A small camera tilts 85° up and down in a dry tube of 82.5 mm bore, and needs a carrier between a servo and a pivot. The servo's disc horn has two M3 threads 14 mm apart and a 6 mm screw head at its centre. Opposite, 50.4 mm from the horn's face, is a wall with a 4 mm pivot pin; a plain bush for it is 5.5 mm outside, with a flange 0.75 mm thick. The camera is 32 mm square and 34 mm deep, with M2 threads on a 28 mm square in its back and a lead at the centre. Its weight should lie near the tilt axis. The horn's screws go in before the camera. The servo stalls at 1 N m; 60 are made yearly.

A U of sheet holds the camera between horn and pin in one piece. I laser-cut it from 1.9 mm 5052-H32, which takes a 2 mm inside bend without cracking.

It is 48 mm wide outside. With the bush's flange that makes 48.75 mm in a gap of 50.4 mm, so it turns freely. The back lies 18 mm behind the axis, which puts the camera from 16.1 mm behind to 17.9 mm ahead, nearly balanced. The back's corners swing at 27 mm, well inside the bore.

One cheek has a 6.5 mm hole for the horn's centre screw and two 3.4 mm holes for the M3 screws. The other takes the bush as a press fit. A laser holds only about 0.1 mm, so that hole is cut at 5.2 mm and reamed to 5.48 mm. Two 4 mm holes beside it let a hex key through to the horn's screws. At stall each of those carries 1 / 0.014 = 71 N, or 12 MPa on the sheet.

The cheeks taper toward the axis. A 10 mm hole in the back passes the lead.

The part in CadQuery (millimetres):

```python
"""Camera yoke."""

import cadquery as cq

CLEAR = {2: 2.4, 2.5: 2.7, 3: 3.4, 4: 4.5, 5: 5.5, 6: 6.6, 8: 9, 10: 10.5}
TIGHT = 0.02
BUSH = (5.5, 4, 9.5, 0.75)
HORN_BOLTS = 14
YOKE_T, YOKE_R, YOKE_SPAN, YOKE_W, YOKE_BACK, YOKE_NOSE, KEY_HOLE = 1.9, 2, 48, 40, 18, 12, 4
MODULE_BOLTS = 28
MODULE_LEAD = 10


def pair(distance):
    return [(-distance / 2, 0), (distance / 2, 0)]


def channel(width, height, thickness, radius, length):
    """A bent U along y, its underside on z = 0."""
    outer = (
        cq.Workplane("XY")
        .box(width, length, height, centered=(True, True, False))
        .edges("|Y and <Z")
        .fillet(radius + thickness)
    )
    inner = (
        cq.Workplane("XY", origin=(0, 0, thickness))
        .box(width - 2 * thickness, length + 2, height, centered=(True, True, False))
        .edges("|Y and <Z")
        .fillet(radius)
    )
    return outer.cut(inner)


YOKE_AXIS = YOKE_BACK  # height of the tilt axis over the yoke's back
YOKE_CHEEKS = ((-1, 6.5, CLEAR[3]), (1, BUSH[0] - TIGHT, KEY_HOLE))  # side, middle hole, holes beside it: for the horn's screws; for their key
YOKE_KNEE = YOKE_R + YOKE_T + 6  # the cheeks taper from here


def yoke_cheek():
    """The cheeks' outline seen along the tilt axis, as a block over the whole span."""
    return (
        cq.Workplane("YZ")
        .polyline([(-YOKE_W / 2, 0), (YOKE_W / 2, 0), (YOKE_W / 2, YOKE_KNEE), (YOKE_NOSE, YOKE_AXIS + YOKE_NOSE),
                   (-YOKE_NOSE, YOKE_AXIS + YOKE_NOSE), (-YOKE_W / 2, YOKE_KNEE)])
        .close()
        .extrude(YOKE_SPAN / 2, both=True)
        .edges("|X and >Z")
        .fillet(6)
    )


yoke = channel(YOKE_SPAN, YOKE_AXIS + YOKE_NOSE, YOKE_T, YOKE_R, YOKE_W).intersect(yoke_cheek())
yoke = (
    yoke.copyWorkplane(cq.Workplane("XY", origin=(0, 0, YOKE_T)))
    .pushPoints([(0, 0)])
    .hole(MODULE_LEAD)
    .rarray(MODULE_BOLTS, MODULE_BOLTS, 2, 2)
    .hole(CLEAR[2])
)
for side, centre, beside in YOKE_CHEEKS:
    cheek = cq.Plane(origin=(side * YOKE_SPAN / 2, 0, YOKE_AXIS), xDir=(0, 1, 0), normal=(side, 0, 0))
    yoke = (
        yoke.copyWorkplane(cq.Workplane(cheek))
        .pushPoints([(0, 0)])
        .hole(centre, YOKE_T)
        .pushPoints(pair(HORN_BOLTS))
        .hole(beside, YOKE_T)
    )

result = yoke
```
